The output hub of a robot joint turns in a slim crossed roller bearing. This part holds the bearing's inner ring on the hub. Stations run rearward from the hub's shoulder.

- Hub: aluminium, with a 56 mm boss standing 3.2 mm proud of the shoulder; twelve M2.5 threads, 5.6 mm deep, on a 64 mm circle from 15°.
- Bearing: inner ring 70 mm bore, its face 73 mm across at a nominal 1.2 mm; ring widths vary a little.
- Gears and screw heads move past at 3.5 mm.
- The outer ring begins at 77 mm diameter and stands still.
- An outward pull of 6,440 N on the hub comes through this part, and the ring must stay seated.
- 1,500 a year.

The ring must be gripped whatever its exact width, so the plate may not land flat on the shoulder. It stands on a heel 1.2 mm wide at its inner edge and on the bearing ring at its outer edge. Between them it bridges a 0.2 mm gap.

The screws pull at radius 32 mm, between the heel at 28.7 mm and the ring at about 35.6 mm. The ring thus gets (32 − 28.7) / (35.6 − 28.7), or about half their force. At 1.9 kN a screw that is some 11 kN, well above the 6,440 N pull.

The bridge is bent, with an estimated 210 MPa still to be tested. Hence aluminium 7075-T6, which yields near 500 MPa. The plate is parted from tube, then drilled.

It is 3.2 mm thick with countersunk screws, so nothing reaches the gears at 3.5 mm. The 72.5 mm outside covers the inner ring only, and a 69.96 mm spigot enters its bore.

CAD program (build123d, mm):

```python
"""Clamp plate. It stands on its inner edge and on the main bearing's inner ring, which takes half of the screws' pull: 11 kN, at 210 MPa in the plate.

z = 0 is the plate's rear face and z runs forward, so the hub's shoulder lies at z = 3.2. Sizes that end in _AT are stations from the joint's rear face, forward too."""

import math
from build123d import *

EDGE = 0.3
SLIP = 0.04
CLEARANCE_HOLE = {2: 2.4, 2.5: 2.9, 3: 3.4, 4: 4.5}
END_PLAY = 0.1
MAIN_BORE = 70
MAIN_AT = 47
CLAMP_GAP, HEEL_W = 0.2, 1.2  # the plate bridges this gap from its heel to the bearing ring, whatever the ring's width
OUTPUT_AT = 45
CLAMP_D = 72.5
CLAMP_T = 3.2
CLAMP_SCREW_R = 32
CLAMP_SCREW_N = 12
CLAMP_SINK_D = 5.7
POST_D = 56


def polar(r, angle):
    return r * math.cos(math.radians(angle)), r * math.sin(math.radians(angle))


def spaced(count, start=0):
    return [start + 360 * k / count for k in range(count)]


def chamfered(points):
    """The corners of a closed half section; (r, z, c) has a chamfer of c."""
    corners = []
    for k, (r, z, *chamfer_size) in enumerate(points):
        if not chamfer_size:
            corners.append((r, z))
            continue
        for other in (points[k - 1], points[(k + 1) % len(points)]):
            share = chamfer_size[0] / math.dist((r, z), other[:2])
            corners.append((r + (other[0] - r) * share, z + (other[1] - z) * share))
    return corners


def half_section(points, origin=0):
    with BuildSketch(Plane.XZ) as sketch:
        with BuildLine():
            Polyline([(r, z - origin) for r, z in chamfered(points)], close=True)
        make_face()
    return sketch.sketch


HEEL_AT = OUTPUT_AT + CLAMP_T
CLAMP_SCREW_XY = [polar(CLAMP_SCREW_R, angle) for angle in spaced(CLAMP_SCREW_N, 180 / CLAMP_SCREW_N)]
CLAMP_BORE, CLAMP_SPIGOT_D = POST_D + 2 * END_PLAY, MAIN_BORE - SLIP
CLAMP_SECTION = [
    (CLAMP_BORE / 2, OUTPUT_AT, EDGE), (CLAMP_D / 2, OUTPUT_AT, EDGE), (CLAMP_D / 2, MAIN_AT), (CLAMP_SPIGOT_D / 2, MAIN_AT),
    (CLAMP_SPIGOT_D / 2, HEEL_AT - CLAMP_GAP, EDGE), (CLAMP_BORE / 2 + HEEL_W, HEEL_AT - CLAMP_GAP), (CLAMP_BORE / 2 + HEEL_W, HEEL_AT), (CLAMP_BORE / 2, HEEL_AT)]

with BuildPart() as plate:
    revolve(half_section(CLAMP_SECTION, OUTPUT_AT), Axis.Z)
    with Locations([Location((*xy, 0), (180, 0, 0)) for xy in CLAMP_SCREW_XY]):
        CounterSinkHole(CLEARANCE_HOLE[2.5] / 2, CLAMP_SINK_D / 2, CLAMP_T, 90)

result = plate.part
```
